We need an insulating layer on the inside of a controller's earthed steel lid. Below it hangs a mains board, soldered side up, with joints at up to 400 V about 5 mm from the lid. A loose strand or a pressed-in lid must not bridge that gap.

The layer has to lie inside the recess of the frame under the lid. From the pump's axis, the recess reaches x −80.6 at the nose and y ±82.6 between x −34.4 and 38.4, with 45° sides between them and 9 mm corner radii. In front it steps in at 45° to y ±76.2 from x 44.8 on. The full-width part of the board ends at x 68, and folded sheet begins at x 75. On one side, from y 46 to 81.7, a tongue of the board runs on to x 95; it carries only low-voltage sockets for a fan and a vent valve. Air inside may be warm but is dry. 1,500 a year.

Polyester film 0.25 mm thick insulates far beyond 400 V and takes almost nothing from the 5 mm gap. It has an adhesive back, so it goes on with the lid and needs no holes through the insulation.

The shape is a flat octagon, cut with a steel-rule die. Its eight corners have a 9 mm radius, which the bent rule can follow and which gives no sharp point to peel up.

It runs from x −80 to 68 and out to y ±82. That leaves 0.6 mm to the recess at the nose and flanks and 1.4 mm along the 45° sides. At the recess's rounded corners near x 38 it leaves 0.6 mm too, because the film's corners have the same 9 mm radius as the recess's. Corners of 1.5 mm would leave only 0.1 mm there. A steel-rule die cuts to about ±0.25 mm, so such a film could be trapped under the lid, even if a jig placed it. A jig must still place the film. The front ends with the board's full width, 7 mm before the folded sheet. The front corners are cut at 45° and pass the recess's step by 0.7 mm. The board's own front corners and its tongue stay uncovered, so no high-voltage joints may lie there. The outline is symmetrical about x.

The model, in CadQuery:

```python
"""Liner."""

import cadquery as cq

LINER_T = 0.25
DIE_R = 9  # like the recess's corners, so the film clears them


def both_sides(points):
    return points + [(x, -y) for x, y in reversed(points)]


LINER = both_sides([(68, 52), (38, 82), (-33, 82), (-80, 35)])

result = (
    cq.Workplane("XY")
    .polyline(LINER)
    .close()
    .extrude(LINER_T)
    .edges("|Z")
    .fillet(DIE_R)
)
```
